Inboard half of a small gearbox case that also seats the motor. x runs from the output axis toward the motor; depth is from the joint face, in mm.
- Outside, fixed by a hobby pattern: 22.5 high, 9.4 deep, nose at x -11.2, M3 screws at (20.6, ±8.75).
- Other half: sockets 1.7 wide, 3.5 deep, at (-8.3, ±8.3) and (24, ±9.2); two 1.7 screws at (23.1, ±5.5) reach 6.4 deep.
- Axle: 5.4 round, 250 rpm, collar face 2.3 deep. A wall blow puts 40 N on it here.
- Steel pin, 2 x 18, at x 11.25, foot 8.3 deep. A gear on it must rest 4.6 deep.
- Largest gear: radius 9.45 about the axle.
- Motor: 20 round, 15 across flats, face at x 25.8, boss 6 round.
- An elastic strap pulls the motor in. Its legs run 8.7 from the axis, with windows 6 wide that catch at x 30.5.
- Greased, indoors; 12,000 a year.

One piece has to place an axle, a pin and a motor, so I mould it in ABS, parted at the joint face, with 1.3 mm main walls and 0.6 degree draft.

The axle runs directly in a boss 7 mm long. The bore is 5.55 mm at the outer face and opens inward with the draft, so the axle bears mainly near that face. The wall blow there is to be tested.

The pin's boss ends 4.6 mm deep, so its top sets the gear's height. Its hole is 0.03 mm tight over a little more than 3 mm.

Four 1.6 mm pegs locate the other half, and the screws cut their own thread in pilot holes.

The cradle has 0.1 mm of room round the motor and reaches x 36.8. Its end leans 3 degrees, where the mould's halves shut on each other. The strap's hook has a ramp toward the motor's end. The room under its overhang opens into the cradle, so the mould can form it from inside.

The model, in CadQuery:

```python
"""Base shell. The inboard half: it carries the pin, the gears and the pegs."""

import math
import cadquery as cq

DRAFT = 0.6
LEAD_IN = 0.3
M3_CLEAR = 3.2
BOX_H, BOX_T, NOSE, NOSE_R, BOX_WALL, BOX_EDGE_R = 22.5, 18.8, 11.2, 4.5, 1.3, 0.5
MOTOR_X = 25.8
CRADLE_END, CRADLE_R, CRADLE_FLAT, MOTOR_PLAY = 36.8, 11.2, 8.7, 0.1
SHUT_OFF = 3  # the cradle's end leans, since the mould's halves shut on each other there
LUG_L, LUG_W, LUG_T, LUG_HOLE_D = 5, 5, 2.6, 2.6
MOUNT_X, MOUNT_PITCH = 20.6, 17.5
HOOK_X, HOOK_L, HOOK_W, HOOK_REACH, HOOK_GAP, HOOK_T = 30.5, 2.8, 4.6, 1.2, 1.1, 1.1
CORNER_BOSS_R, PEG_BOSS_R = 2.6, 2
PEGS = [(-8.3, 8.3), (24, 9.2)]
PEG_D = 1.6
PEG_L = 3
SHELL_SCREW_X, SHELL_SCREW_Y = 23.1, 5.5
PILOT_D = 1.2
PIN_D = 2
PIN_FOOT = -8.3
PIN_BOSS_D = 4.4
PIN_GRIP = 0.03
SHAFT_BOSS_D, MOTOR_BOSS_PLAY = 7.7, 0.04
FLOOR_Z = BOX_T / 2 - BOX_WALL
MODULE = 0.5
CROWN_PINION_TEETH, SECOND_TEETH = 9, 36
PIN_X = MODULE * (CROWN_PINION_TEETH + SECOND_TEETH) / 2
RUN_PLAY, END_PLAY = 0.15, 0.1
CROWN_Z = -4.6
SECOND_Z = -1
SHAFT_D = 5.4
INNER_COLLAR_T = 1.2
INNER_COLLAR_Z = SECOND_Z - END_PLAY - INNER_COLLAR_T
MOTOR_D = 20
MOTOR_AF = 15
FRONT_BOSS_D = 6


def tan(degrees):
    return math.tan(math.radians(degrees))


def both_sides(x, y):
    return [(x, y), (x, -y)]


def drafted_pin(spots, d, height, z=0):
    """Bosses or core pins of diameter d at z that narrow toward z + height."""
    tip = d / 2 - abs(height) * tan(DRAFT)
    way = cq.Vector(0, 0, math.copysign(1, height))
    cone = cq.Solid.makeCone(d / 2, tip, abs(height), cq.Vector(0, 0, z), way)
    return cq.Workplane("XY").pushPoints(spots).eachpoint(lambda loc: cone.moved(loc), True)


def cored_hole(spots, d, z=BOX_T / 2):
    """The core of holes in a half shell, d across at z, that open toward the joint face."""
    return drafted_pin(spots, d + 2 * z * tan(DRAFT), z)


def lead_in(x, d, z, width=LEAD_IN):
    """The chamfer at the mouth of a bore of diameter d that runs up from z."""
    return cq.Solid.makeCone(d / 2 + width, d / 2 - width, 2 * LEAD_IN, cq.Vector(x, 0, z), cq.Vector(0, 0, 1))


def nose_plan(left, right, width, r):
    """A rectangle from left to right with its two left corners rounded."""
    return (
        cq.Sketch()
        .push([((left + right) / 2, 0)])
        .rect(right - left, width)
        .reset()
        .vertices("<X")
        .fillet(r)
        .reset()
    )


def shell_skin():
    """The outside of a half shell, from its joint face at z = 0."""
    bulkhead = MOTOR_X - BOX_WALL
    skin = (
        cq.Workplane("XY")
        .placeSketch(nose_plan(-NOSE, MOTOR_X, BOX_H, NOSE_R))
        .extrude(BOX_T / 2, taper=DRAFT)
        .edges(">Z")
        .fillet(BOX_EDGE_R)
    )
    # Motor cradle
    side = (
        cq.Workplane("XZ")
        .polyline([
            (bulkhead, 0),
            (CRADLE_END, 0),
            (CRADLE_END - CRADLE_FLAT * tan(SHUT_OFF), CRADLE_FLAT),
            (bulkhead, CRADLE_FLAT),
        ])
        .close()
        .extrude(BOX_H, both=True)
    )
    cradle = (
        cq.Workplane("YZ")
        .workplane(offset=bulkhead)
        .circle(CRADLE_R)
        .extrude(CRADLE_END - bulkhead + 1)
        .intersect(side)
    )
    # Nose lug
    lug_plan = (
        nose_plan(-NOSE - LUG_L, -NOSE + BOX_WALL / 2, LUG_W, BOX_EDGE_R)
        .push([(-NOSE - LUG_L / 2, 0)])
        .circle(LUG_HOLE_D / 2, mode="s")
        .reset()
    )
    lug = cq.Workplane("XY").placeSketch(lug_plan).extrude(LUG_T / 2)
    # Strap hook, with a ramp toward the motor's end
    under, top = CRADLE_FLAT + HOOK_GAP, CRADLE_FLAT + HOOK_GAP + HOOK_T
    hook = (
        cq.Workplane("XZ")
        .polyline([
            (HOOK_X, CRADLE_FLAT),
            (HOOK_X + HOOK_L, CRADLE_FLAT),
            (HOOK_X + HOOK_T, top),
            (HOOK_X - HOOK_REACH, top),
            (HOOK_X - HOOK_REACH, under),
            (HOOK_X, under),
        ])
        .close()
        .extrude(HOOK_W / 2, both=True)
    )
    return skin.union(cradle).union(lug).union(hook)


def hook_window():
    """The room under the hook's overhang, open to the inside of the cradle."""
    height = HOOK_GAP + BOX_WALL
    return cq.Workplane("XY").box(HOOK_REACH, HOOK_W, height).translate(
        (HOOK_X - HOOK_REACH / 2, 0, CRADLE_FLAT + HOOK_GAP - height / 2)
    )


def shell_blank():
    """What both half shells share: gear room, motor seat and mounting holes."""
    bulkhead = MOTOR_X - BOX_WALL
    mounts = both_sides(MOUNT_X, MOUNT_PITCH / 2)
    corners = mounts + both_sides(SHELL_SCREW_X, SHELL_SCREW_Y) + both_sides(*PEGS[1])
    room = (
        cq.Workplane("XY")
        .placeSketch(nose_plan(BOX_WALL - NOSE, bulkhead, BOX_H - 2 * BOX_WALL, NOSE_R - BOX_WALL))
        .extrude(FLOOR_Z, taper=DRAFT)
        .cut(drafted_pin(both_sides(*PEGS[0]), 2 * PEG_BOSS_R, -FLOOR_Z, FLOOR_Z))
        .cut(drafted_pin(corners, 2 * CORNER_BOSS_R, -FLOOR_Z, FLOOR_Z))
    )
    flat = MOTOR_AF / 2 + MOTOR_PLAY
    seat_side = (
        cq.Workplane("XZ")
        .polyline([
            (MOTOR_X - (flat + MOTOR_AF / 2) * tan(DRAFT), -flat),
            (CRADLE_END + 1, -flat),
            (CRADLE_END + 1, flat),
            (MOTOR_X + MOTOR_PLAY * tan(DRAFT), flat),
        ])
        .close()
        .extrude(MOTOR_D, both=True)
    )
    seat = (
        cq.Workplane("YZ")
        .workplane(offset=bulkhead)
        .circle(MOTOR_D / 2 + MOTOR_PLAY)
        .extrude(CRADLE_END)
        .intersect(seat_side)
    )
    front_boss = (
        cq.Workplane("YZ")
        .workplane(offset=bulkhead)
        .circle((FRONT_BOSS_D + MOTOR_BOSS_PLAY) / 2)
        .extrude(BOX_WALL + 0.2, both=True)
    )
    return (
        shell_skin()
        .cut(room)
        .cut(seat)
        .cut(front_boss)
        .cut(hook_window())
        .cut(cored_hole(mounts, M3_CLEAR))
    )


shaft = [(0, 0)]
shell = (
    shell_blank()
    .union(drafted_pin(shaft, SHAFT_BOSS_D, END_PLAY - INNER_COLLAR_Z - FLOOR_Z, FLOOR_Z))
    .cut(cored_hole(shaft, SHAFT_D + RUN_PLAY))
    .cut(lead_in(0, SHAFT_D + RUN_PLAY + 2 * FLOOR_Z * tan(DRAFT), END_PLAY - INNER_COLLAR_Z, LEAD_IN / 2))
)

# The tooth force keeps the crown gear on this boss, which sets the depth of its mesh
pin_bore = cq.Workplane("XY").center(PIN_X, 0).circle((PIN_D - PIN_GRIP) / 2).extrude(-PIN_FOOT)
shell = (
    shell.union(drafted_pin([(PIN_X, 0)], PIN_BOSS_D, -CROWN_Z - FLOOR_Z, FLOOR_Z))
    .cut(pin_bore)
    .cut(lead_in(PIN_X, PIN_D - PIN_GRIP, -CROWN_Z))
)

shell = shell.cut(cored_hole(both_sides(SHELL_SCREW_X, SHELL_SCREW_Y), PILOT_D))

pegs = (
    cq.Workplane("XY")
    .pushPoints([spot for peg in PEGS for spot in both_sides(*peg)])
    .circle(PEG_D / 2)
    .extrude(-PEG_L)
)
shell = shell.union(pegs).edges("<Z").chamfer(0.3)

result = shell
```
